The rear of a robot's base is open, so that a motor can be put in. Close it, and carry the two sockets by which the robot is plugged in. Heights are from the floor face of the base, sideways sizes from its centre line; right is seen from the front of the robot.

- Base: rear face 208 high, 144 wide at the floor and narrowing evenly to 137 at the top; window 112 wide, from 24 to 201 high; M4 threads 62 to each side at 16, 138 and 196.
- Power socket: centre 34 right, 78 high; body 34 × 81 high passes through; four M4 screws on 32 × 103 high.
- Signal socket: centre 30 right, 172 high; body 40 in diameter; four M3 on a 39.7 square.

Both flanges are 4 thick, fitted from outside with 8 mm screws. People tug at the 21 mm cables. Dusty workshop; 100 a year.

Flat, with several cut-outs: a laser job in 5052 sheet, then painted.

The sockets go on from outside, and nuts behind the plate would be awkward among the wires. So their screws go into threads in the plate itself, and that sets the thickness. An 8 mm screw through a 4 mm flange has 4 mm left, and a 4 mm plate uses all of it: more than five turns of M4. The same thickness keeps the plate from bowing when someone pulls a cable. The eight threads are drilled and tapped in a jig after cutting.

The outline is 134 × 196 with 5 mm corners. It overlaps the window on all sides and stays inside the base's rear face. The cut-outs are 35 × 82 and 41 round, 1 mm over the sockets' bodies. Six 4.5 holes fix the plate.

CAD program (FreeCAD, mm):

```python
"""Plug plate. Cut-outs and threads for a size 16B housing and a size 28 flange socket.

The origin is the middle of the face that lies on the base, 106 above the floor; x runs to the right, y down and z outward.
"""

import FreeCAD as App
import Part
from FreeCAD import Vector

CLEAR = {3: 3.4, 4: 4.5, 5: 5.5, 6: 6.6, 10: 11}
PLUG_PLATE = (134, 196, 4)
PLUG_PLATE_Z = 106
PLUG_PLATE_SCREWS = [(x, z) for x in (-62, 62) for z in (16, 138, 196)]
POWER_PLUG_AT, SIGNAL_PLUG_AT = (34, 78), (30, 172)
POWER_HOLES = (32, 103)
POWER_CUTOUT = (35, 82)
SIGNAL_HOLES = 39.7
SIGNAL_SHELL = 42


def corners_of(place, length, width):
    return [place + Vector(x * length / 2, y * width / 2, 0) for x in (-1, 1) for y in (-1, 1)]


def rounded(length, width, radius, height):
    box = Part.makeBox(length, width, height, Vector(-length / 2, -width / 2, 0))
    return box.makeFillet(radius, [e for e in box.Edges if e.BoundBox.ZLength > height / 2])


def hole(places, diameter, depth):
    return [Part.makeCylinder(diameter / 2, depth, place, Vector(0, 0, -1)) for place in places]


POWER_AT, SIGNAL_AT = (Vector(x, PLUG_PLATE_Z - z, PLUG_PLATE[2]) for x, z in (POWER_PLUG_AT, SIGNAL_PLUG_AT))
PLUG_THREADS = {4: corners_of(POWER_AT, *POWER_HOLES), 3: corners_of(SIGNAL_AT, SIGNAL_HOLES, SIGNAL_HOLES)}

thickness = PLUG_PLATE[2]
plate = rounded(*PLUG_PLATE[:2], 5, thickness)
cuts = [rounded(*POWER_CUTOUT, 2, thickness).translated(POWER_AT - Vector(0, 0, thickness))]
cuts += hole([SIGNAL_AT], SIGNAL_SHELL - 1, thickness)
for thread, places in PLUG_THREADS.items():
    cuts += hole(places, thread, thickness)
cuts += hole([Vector(x, PLUG_PLATE_Z - z, thickness) for x, z in PLUG_PLATE_SCREWS], CLEAR[4], thickness)

result = plate.cut(cuts)
Part.show(result)
```
